Close the left wheel well of a robot vacuum from above and keep hair out of the body; 100,000 a year. Robot's centre and floor are the datum: x left, y back, z up, mm.

The well's rim is at z 33: x 103.5 to 139.7, y −60 to 47. Screw bosses (2.9) stand level with it at (131, −66.5), (146, 10) and (112, 53.5). The shell above begins at z 70.6.

The wheel, radius 33, fills x 105.5 to 120.5 about y 11.8, z 33. Its arm pivots at y −44, z 33 on journals of 27.8 (x 101 to 104) and 8 (x 139.4 to 142.4); the rim holds their lower halves. Stop the arm where its boss tops out, y 2.5, z 51.6, x 125 to 135, under 10 N. Its horn, x 135 to 139 with a spring peg that reaches in to x 125, rises at y −48 to z 63 and must stop at y −28.3 at z 54.3.

Anchor a 10 N spring at (130, 38, 60). Seat a microswitch at z 54.3, its 2 mm holes at x 138.05 and 144.55, y −21.4. Hold its leads where they cross (118, −56, 60) along x.

Except for the hair, which is left to a glued rubber sheet, I make the housing do all these jobs as one PC-ABS moulding with 2 mm walls, drawn straight up from its foot.

A single high roof would waste room over the arm, so there are two levels. Over the arm the inside is at z 52.3. Over the wheel it rises as a round vault of radius 35, which leaves 2 mm round the tyre and ends at z 70, 0.6 mm under the shell.

Half-round seats of 28.2 and 8.4 mm close over the journals with 0.4 mm of play. A small bead under the roof meets the arm's boss, so the rest height depends on one spot of the mould.

The horn comes up through a slot, and the slot's rear end stops the drop. Left bare, the slot, 15.3 by 20.4 mm round a horn only 4 mm thick, would let hair pass into the body. So a 0.5 mm EPDM sheet covers it from under the roof, 19 mm in x by 29 mm in y, with its outer edge at x 139.4. The slot ends hard by the outer wall, so the sheet is glued on the other three sides only, and its free edge turns up where the horn passes. That edge is cut 7 mm deep at both ends of the slot, which leaves it 2.6 mm to bend in beside the horn, and at y −45 in to x 124.5 to let the peg through. Whether it drags on the arm or still lets hair by has to be tried, above all at the horn's two ends, where the lifted edge stands open a little. The sheet is a piece of its own, cut flat and glued in before the housing goes on. The program draws it in its place on 0.05 mm of glue, but apart from the moulding. The spring hooks on a post 4.4 mm in diameter: 10 N at 5.7 mm above the roof gives about 7 MPa at its root. The switch sits on a peg and one screw; a buttress outside the wall carries the screw. Two prongs on the roof hold its leads. Three ears reach the chassis bosses.

The part in CadQuery (millimetres):

```python
"""Left wheel housing."""

import math
import cadquery as cq

THIN = 2  # walls
DRAFT = 0.6
PILOT = {2.9: 2.3, 2.2: 1.75, 2: 1.6}  # cored holes for the thread-forming screws
CLEAR = {2.9: 3.2, 2.2: 2.5}
HEIGHT = 75
MODULE = 0.6
PINION_TEETH = 13
WHEEL_TEETH = 49
STAGE = MODULE * (PINION_TEETH + WHEEL_TEETH) / 2
ARM_L = 3 * STAGE
ARM_X = 121.5
PIVOT_Y = -44
WHEEL_R = 33
AXLE_Y = PIVOT_Y + ARM_L
WHEEL_DROP = math.radians(26)  # of the arm
ARM_SEAM = 13.6
SLEEVE_D = 27.8
TRUNNION_D = 8
HORN_FRONT = 4.2
HORN_TIP = (3.5, 30)
HORN_STOP_Y = PIVOT_Y + 15.66
SPRING_X = 130
SPRING_POST_Y = 38
WELL_X, WELL_Y = (103.5, 139.7), (-60, 47)
HOUSING_ROOF, DROP_FORK = 52.3, (118, -56)
HOUSING_SCREWS = ((131, -66.5), (146, 10), (112, 53.5))
BIN_TOP = 70
SWITCH_PEGS = 6.5
PEG_D = 2
SWITCH_TIP = 6.3  # of the pressed lever, from the pegs
DROP_SWITCH_X = 141.3

# the horn presses the lever in the last 3 degrees of the drop
DROP_Y = PIVOT_Y + HORN_TIP[0] * math.cos(WHEEL_DROP) + HORN_TIP[1] * math.sin(WHEEL_DROP) + SWITCH_TIP
WELL = [(WELL_X[0], WELL_Y[0]), (WELL_X[1] - 2, WELL_Y[0]), (WELL_X[1], WELL_Y[0] + 4), (WELL_X[1], WELL_Y[1]), (WELL_X[0], WELL_Y[1])]


def level(z):
    return cq.Workplane("XY", origin=(0, 0, z))


def block(xs, ys, z0, z1, draft=0):
    """A rectangular block, drawn in by the draft on its way to z1."""
    corners = [(xs[0], ys[0]), (xs[1], ys[0]), (xs[1], ys[1]), (xs[0], ys[1])]
    return level(z0).polyline(corners).close().extrude(z1 - z0, taper=draft)


def crosswise(y, z, d, x0, x1):
    """A cylinder along x."""
    return cq.Workplane("YZ", origin=(x0, 0, 0)).moveTo(y, z).circle(d / 2).extrude(x1 - x0)


def housing_room(grow):
    """The inside of the left wheel housing, or an offset from it."""
    well = level(WHEEL_R).polyline(WELL).close()
    if grow:
        well = well.offset2D(grow, "intersection")
    return (
        crosswise(AXLE_Y, WHEEL_R, 2 * (WHEEL_R + 2 + grow), WELL_X[0] - 3, ARM_X + 5)
        .intersect(block((90, ARM_X + 1 + grow), (-90, 90), WHEEL_R - 5, HEIGHT, DRAFT))
        .union(block((90, 150), (-90, 90), WHEEL_R - 5, HOUSING_ROOF + grow))
        .intersect(well.extrude(HEIGHT - WHEEL_R, taper=DRAFT))
    )


roof = HOUSING_ROOF + THIN
peg = (DROP_SWITCH_X - SWITCH_PEGS / 2, DROP_Y)
hole = (DROP_SWITCH_X + SWITCH_PEGS / 2, DROP_Y)
slot_x, slot_y = (ARM_X + ARM_SEAM - 11, WELL_X[1] - 0.3), (PIVOT_Y - HORN_FRONT - 0.5, HORN_STOP_Y)


def buttress(r, top):
    """The buttress round its corner centres, with corners of radius r."""
    x0, x1 = WELL_X[1] + THIN + 1, hole[0] + 1
    return (
        level(WHEEL_R)
        .center((x0 + x1) / 2, DROP_Y)
        .rect(x1 - x0, 4)
        .offset2D(r)
        .extrude(top - WHEEL_R, taper=DRAFT)
    )


housing = (
    housing_room(THIN)
    .union(buttress(2.7, roof))  # carries the drop switch
    .cut(buttress(1, roof - 4))
)

for x, y in HOUSING_SCREWS:
    root = min(x, WELL_X[1]), min(max(y, WELL_Y[0]), WELL_Y[1])
    reach = math.hypot(x - root[0], y - root[1])
    angle = math.degrees(math.atan2(y - root[1], x - root[0]))
    lug = (
        level(WHEEL_R)
        .center((x + root[0]) / 2, (y + root[1]) / 2)
        .slot2D(reach + 6.8, 6.8, angle)
        .extrude(THIN)
    )
    housing = housing.union(lug)

housing = housing.cut(housing_room(0))

# the seats of the wheel arm's sleeve and trunnion, half in the chassis and half in the housing
housing = housing.cut(crosswise(PIVOT_Y, WHEEL_R, SLEEVE_D + 0.4, WELL_X[0] - 4, WELL_X[0] + 1))
housing = housing.cut(crosswise(PIVOT_Y, WHEEL_R, TRUNNION_D + 0.4, WELL_X[1] - 1, WELL_X[1] + 4))

# the arm rests on this bead
housing = housing.union(crosswise(PIVOT_Y + 2.5 * STAGE, WHEEL_R + 19.6, 2, ARM_X + 3, ARM_X + 13))
housing = housing.cut(block(slot_x, slot_y, HOUSING_ROOF - 1, roof))  # slot for the horn

spring_post = level(roof - 1).moveTo(SPRING_X, SPRING_POST_Y).circle(2.2).extrude(BIN_TOP - roof + 1, taper=DRAFT)
switch_peg = level(roof - 1).moveTo(*peg).circle(PEG_D / 2).extrude(4)
housing = housing.union(spring_post).union(switch_peg)

# upright cored hole with a lead-in of 0.3 at the mouth
pilot_r = PILOT[2] / 2
bore = (
    cq.Workplane("XZ", origin=(*hole, 0))
    .polyline([
        (0, roof),
        (pilot_r + 0.3, roof),
        (pilot_r, roof - 0.3),
        (pilot_r - 3.7 * math.tan(math.radians(0.55)), roof - 4),
        (0, roof - 4),
    ])
    .close()
    .revolve(360, (0, 0, 0), (0, 1, 0))
)
housing = housing.cut(bore)

# two prongs that hold a loom in its place
for side in (1, -1):
    prong = level(roof - 1).moveTo(DROP_FORK[0], DROP_FORK[1] + side * 3).circle(1.3).extrude(12, taper=1)
    housing = housing.union(prong)

housing = housing.cut(level(WHEEL_R).pushPoints(HOUSING_SCREWS).circle(CLEAR[2.9] / 2).extrude(THIN))

result = housing
```
